We need the middle section of a waterproof steering servo's body, 10,000 a year. It takes the heat of a motor that makes 6 W lasting and ties the covers together.

Datum: lower joint face, plan centre, z up. Both covers are 30 x 65.8 mm; the upper joint is at z = 31.
- Motor: 24.4 mm across, axis y = -14.7, top face z = 27.7, reaching below the joint.
- Gear plate: 26.4 x 62.2 mm, underside z = 27.7, notched to radius 2 round the M1.6 screws. Two beams under it, 5 mm deep, 1.6 mm thick and 24.8 mm long, run across at y = 13.1 and 19.9, and a rib as deep and as thick runs from them along x = 0 to y = 30.3. A potentiometer 13 mm across hangs 11 mm below the plate's underside at y = 16.5.
- M2 screws at (±9.6, 16.5) hold the plate from above and a circuit board, top face z = -3.5, from below.
- 2.5 mm screws pass at (±10.7, ±28.7). M1.6 screws from above at (±12.6, 8.2) end at z = 27.4.
- A 3 mm pin at y = -0.6 ends at z = 25.
- Upper seal: 0.8 wide, 1.25 high, outside the plate.
- Lower seal: 0.8 wide, in the lower cover's groove; it bears on the lower joint face, 0.8 mm in from the edge. Three lips on the cover, 8 mm long and 1 mm thick, reach 1.4 mm into the case, 0.2 mm inside its walls: at y = 0 on both long sides and at x = 0 on the -y end.
- Lead grommet: 7 x 3.6 mm, in the +y wall on the lower joint.

Heat and a constant section both point to an extrusion in 6063-T6, sawn, milled from both ends, tapped and anodised. The walls are 2.2 mm.

The motor's cradle is extruded undersize and bored to 24.5 mm, which leaves 0.05 mm a side for heat paste. It is open over 100° toward the end wall, so the space behind it isn't a separate hollow in the die. The four screw ports are slit for the same reason.

A pocket of 26.6 x 62.4 mm, 3.3 mm deep, takes the plate with 0.1 mm a side. Round it a step 1 mm deep leaves a 0.6 mm outer rim. The plate's edge forms the seal groove's inner wall, and the seal is squeezed by 20%.

Two ribs are tapped M2 at both ends and run on 3.5 mm below the joint as stand-offs for the board. A slot 3.3 mm wide clears the pin's foot. The grommet's notch is 6.6 x 3.4 mm, so it squeezes the rubber.

CAD program (CadQuery, mm):

```python
"""Middle case. z = 0 is the lower joint; Z_ sizes are heights above the servo's floor, 6.8 mm further down."""

import math
import cadquery as cq

LENGTH, WIDTH = 65.8, 30
CORNER_R = 1.5
Z_BASE, Z_SEAM = 6.8, 37.8  # the lower and the upper case joint
Y_OUT = 16.5
TIE_X = 12.6
TIE_Y = 8.2
TIE_D = 1.6
TIE_PITCH = 0.35
TIE_TAP_DEPTH, TIE_DRILL_DEPTH = 3.2, 4.6
SCREW_X = 10.7
SCREW_Y = 28.7
STAY_X, STAY_D, STAY_PITCH, STAY_TAP_DEPTH, STAY_DRILL_DEPTH = 9.6, 2, 0.4, 5.2, 6.8  # two ribs of the case, tapped for the deck above and the board below
MESH = [(0.3, 13, 81, 0.4), (0.4, 13, 62, 0.35), (0.5, 12, 48, 0.4), (0.6, 15, 42, 0.35)]
CENTRES = [m * (z1 + z2) / 2 for m, z1, z2, _ in MESH]
Y_MID = Y_OUT - CENTRES[3]
Y_MOTOR = Y_MID - CENTRES[0]
Z_MID_PIN = 31.8
LEAD_IN = 0.3
MOTOR_L = 30.8
CASE_WALL, CRADLE_D, CRADLE_WALL, CRADLE_MOUTH, BORE_STOCK = 2.2, 24.5, 2, 100, 0.3
PORT_D, PORT_R, PORT_SLIT, TIE_RIB_R, STAY_RIB_R, PIN_RIB_R, PROFILE_R = 3.2, 2.9, 2, 2.1, 2.2, 2.6, 0.5
PIN_SLOT_W, STAND_OFF_D = 3.3, 4
Z_DECK = 34.5  # the deck's seat and the motor's face
POCKET, POCKET_R, LOBE_R, LOBE_FILLET = (26.6, 62.4), 1.6, 1.9, 1.6
RIM = 0.6
GROOVE_DEPTH = 1
GROOVE_R = 1.6
BOARD_T = 1
MOTOR_GAP = 0.4  # between the motor's end cap and the board
Z_BOARD = Z_DECK - MOTOR_L - MOTOR_GAP - BOARD_T
STAND_OFF_H = Z_BASE - Z_BOARD - BOARD_T
GROMMET = (7, 3.6)
GROMMET_SQUEEZE = 0.2
CORNERS = [(sx * SCREW_X, sy * SCREW_Y) for sy in (-1, 1) for sx in (-1, 1)]
TIES = [(-TIE_X, TIE_Y), (TIE_X, TIE_Y)]
STAYS = [(-STAY_X, Y_OUT), (STAY_X, Y_OUT)]


def polar(r, angle):
    return r * math.cos(angle), r * math.sin(angle)


def rounded_block(width, length, r, h):
    return cq.Workplane().rect(width, length).extrude(h).edges("|Z").fillet(r)


def pins(places, d, z, amount):
    return cq.Workplane(origin=(0, 0, z)).pushPoints(places).circle(d / 2).extrude(amount)


def corner_blocks(r, h):
    """Four bosses round the long screws, run out into the corners."""
    return (
        cq.Workplane()
        .rarray(2 * (SCREW_X + r), 2 * (SCREW_Y + r), 2, 2)
        .rect(4 * r, 4 * r)
        .extrude(h)
        .edges("|Z")
        .fillet(r)
    )


def side_lobes(r, h, places=TIES):
    """Two bosses round screws, run out into the side walls."""
    return cq.Workplane().pushPoints([(x + math.copysign(r, x), y) for x, y in places]).slot2D(4 * r, 2 * r).extrude(h)


def kinks(wire):
    """The corners of an outline at which it isn't smooth."""
    ends = [(edge.positionAt(t), edge.tangentAt(t)) for edge in wire.Edges() for t in (0, 1)]
    found = []
    for corner in wire.Vertices():
        a, b = (along for place, along in ends if (place - corner.Center()).Length < 1e-4)
        if abs(a.dot(b)) < 0.99:
            found.append(corner)
    return found


def smooth_section(body, r, h):
    """The section of a prism that stands on z = 0, extruded with its kinks filleted."""
    outlines = []
    for wire in body.faces("<Z").wires().vals():
        corners = kinks(wire)
        outlines.append(wire.fillet2D(r, corners) if corners else wire)
    return cq.Workplane().newObject(outlines).toPending().extrude(h)


def case_profile(h):
    """The extruded section: motor cradle open toward the end wall, four screw ports, four tapped ribs and a rib under the centre pin."""
    cradle = CRADLE_D / 2 + CRADLE_WALL
    mouth = [polar(2 * cradle, math.radians(-90 + side * CRADLE_MOUTH / 2)) for side in (-1, 1)]
    motor = cq.Workplane(origin=(0, Y_MOTOR, 0))
    ring = (
        motor.circle(cradle)
        .circle(CRADLE_D / 2 - BORE_STOCK)
        .extrude(h)
        .cut(cq.Workplane(origin=(0, Y_MOTOR, 0)).polyline([(0, 0), *mouth]).close().extrude(h))
    )
    profile = (
        rounded_block(WIDTH, LENGTH, CORNER_R, h)
        .cut(cq.Workplane().rect(WIDTH - 2 * CASE_WALL, LENGTH - 2 * CASE_WALL).extrude(h))
        .union(ring)
        .union(corner_blocks(PORT_R, h))
        .union(side_lobes(STAY_RIB_R, h, STAYS))
        .union(pins(TIES, 2 * TIE_RIB_R, 0, h))
        .union(pins([(0, Y_MID)], 2 * PIN_RIB_R, 0, h))
        .cut(pins(CORNERS, PORT_D, 0, h))
    )
    slit = PORT_R + 0.5
    for x, y in CORNERS:
        inward = math.degrees(math.atan2(-math.copysign(1, y), -math.copysign(1, x)))
        profile = profile.cut(
            cq.Workplane(origin=(x, y, 0))
            .transformed(rotate=(0, 0, inward))
            .center(slit / 2, 0)
            .rect(slit, PORT_SLIT)
            .extrude(h)
        )
    profile = profile.intersect(rounded_block(WIDTH, LENGTH, CORNER_R, h), clean=True)
    return smooth_section(profile, PROFILE_R, h)


def pocket_outline(h, play=0):
    """The deck's pocket in the case; with play, the deck itself."""
    pocket = rounded_block(POCKET[0] - 2 * play, POCKET[1] - 2 * play, POCKET_R - play, h).cut(
        pins(TIES, 2 * (LOBE_R + play), 0, h)
    )
    return smooth_section(pocket, LOBE_FILLET - play, h)


def groove_outline(h, inset=0):
    """The outer wall of the upper seal's groove."""
    return rounded_block(WIDTH - 2 * (RIM + inset), LENGTH - 2 * (RIM + inset), GROOVE_R - inset, h)


def pin_slot(h):
    """The foot of the centre pin stands in this slot, which opens into the motor's cradle."""
    return cq.Workplane().center(0, Y_MID - PIN_SLOT_W / 2).slot2D(2 * PIN_SLOT_W, PIN_SLOT_W, 90).extrude(h)


height = Z_SEAM - Z_BASE
deck = Z_DECK - Z_BASE
lead_in = cq.Solid.makeCone(
    CRADLE_D / 2, CRADLE_D / 2 + LEAD_IN, LEAD_IN, cq.Vector(0, Y_MOTOR, deck - LEAD_IN)
)
case = (
    case_profile(height)
    .cut(pins([(0, Y_MOTOR)], CRADLE_D, 0, height))
    .cut(pocket_outline(Z_SEAM - Z_DECK).translate((0, 0, deck)))
    .cut(cq.Workplane(obj=lead_in))
    .cut(pin_slot(Z_DECK - Z_MID_PIN).translate((0, 0, Z_MID_PIN - Z_BASE)))
    .cut(groove_outline(GROOVE_DEPTH).translate((0, 0, height - GROOVE_DEPTH)))
    .cut(pins(TIES, TIE_D, height - GROOVE_DEPTH, -TIE_TAP_DEPTH))
    .cut(pins(TIES, TIE_D - TIE_PITCH, height - GROOVE_DEPTH, -TIE_DRILL_DEPTH))
    .union(pins(STAYS, STAND_OFF_D, 0, -STAND_OFF_H))  # two ribs run on as stand-offs for the board
)
for z, way in ((deck, -1), (-STAND_OFF_H, 1)):
    case = case.cut(pins(STAYS, STAY_D, z, way * STAY_TAP_DEPTH))
    case = case.cut(pins(STAYS, STAY_D - STAY_PITCH, z, way * STAY_DRILL_DEPTH))

# notch for the grommet
notch = cq.Workplane(origin=(0, LENGTH / 2, 0)).box(
    GROMMET[0] - 2 * GROMMET_SQUEEZE, 3 * CASE_WALL, GROMMET[1] - GROMMET_SQUEEZE, centered=(True, True, False)
)

result = case.cut(notch)
```
